The jaws of a robot's gripper are worked by a screw, whose thrust ends in a ball bearing. When the jaws close, a shoulder in the bearing's block takes the thrust. When they open, the bearing would be pushed out of its seat. Design what keeps it in.

- Bearing 17 x 30 x 10 mm, flush with the block's face; its inner ring is 21.2 mm across and turns.
- A 21 mm shaft turns through the middle.
- The block's face is 39.6 mm wide and ends 25 mm above the shaft's axis. The head of a gear's axle, 11.6 mm across, stands 1.5 mm proud of the face, centred 28 mm below the shaft's axis. A motor begins 34 mm below that axis.
- The block has four M3 threads, 13 mm across and 13 mm up or down from the axis.
- Thrust: 1,200 N in work, 1,400 N at peak.

Two in each gripper, 80 a year.

Only the outer ring may be touched. A 26 mm hole leaves a 2 mm land on the 30 mm ring, and clears the turning inner ring by 2.4 mm and the shaft by 2.5 mm.

At peak each of the four screws takes 1,400 / 4 = 350 N, an easy load for M3. The plate has to bridge about 4.4 mm from the ring's land out to each screw, so it bends with 1.5 N·m. Over a strip some 20 mm wide, 3 mm plate sees about 50 MPa. The weakest place is midway between two screws, where only 6 mm of plate is left on each side of the hole. Each half of the plate carries 700 N there: its screws pull 13 mm from the middle, and the ring pushes at 8.9 mm on average. That makes 2.9 N·m over two 6 mm sections, or about 155 MPa. The yield of 6061-T6 is at least 240 MPa, so the plate holds with a factor of about 1.5.

The outline is a 38 mm square with 4 mm corners, just inside the block's face. The flat plate clamps straight onto the flush ring, so it needs no turned spigot. Profile, bore and the four 3.4 mm holes all come from one laser cut, and the piece is then painted.

The model, in FreeCAD:

```python
"""Bearing cover. Bears on the whole face of the outer ring, and takes the push rod's thrust when the claw opens."""

import FreeCAD as App
import Part
from FreeCAD import Vector

T3 = 3.04
CLEAR = {3: 3.4, 4: 4.5, 5: 5.5, 6: 6.6, 8: 9, 10: 11}  # clearance holes
KEEP_W, KEEP_SCREWS = 38, [(x, y) for x in (-13, 13) for y in (-13, 13)]  # the cover that keeps the bearing in a gear block


def drilled(shape, d, spots, depth):
    """Through holes. At a thread's diameter they are tapped."""
    return shape.cut([Part.makeCylinder(d / 2, depth, Vector(x, y, 0)) for x, y in spots])


def flat_pad(length, width, thickness, corner=2):
    pad = Part.makeBox(length, width, thickness, Vector(-length / 2, -width / 2, 0))
    upright = [e for e in pad.Edges if e.BoundBox.ZLength > thickness / 2]
    return pad.makeFillet(corner, upright)


GEAR_PASSAGE = 26

cover = flat_pad(KEEP_W, KEEP_W, T3, 4)
cover = drilled(cover, GEAR_PASSAGE, [(0, 0)], T3)
cover = drilled(cover, CLEAR[3], KEEP_SCREWS, T3)

result = cover
Part.show(result)
```
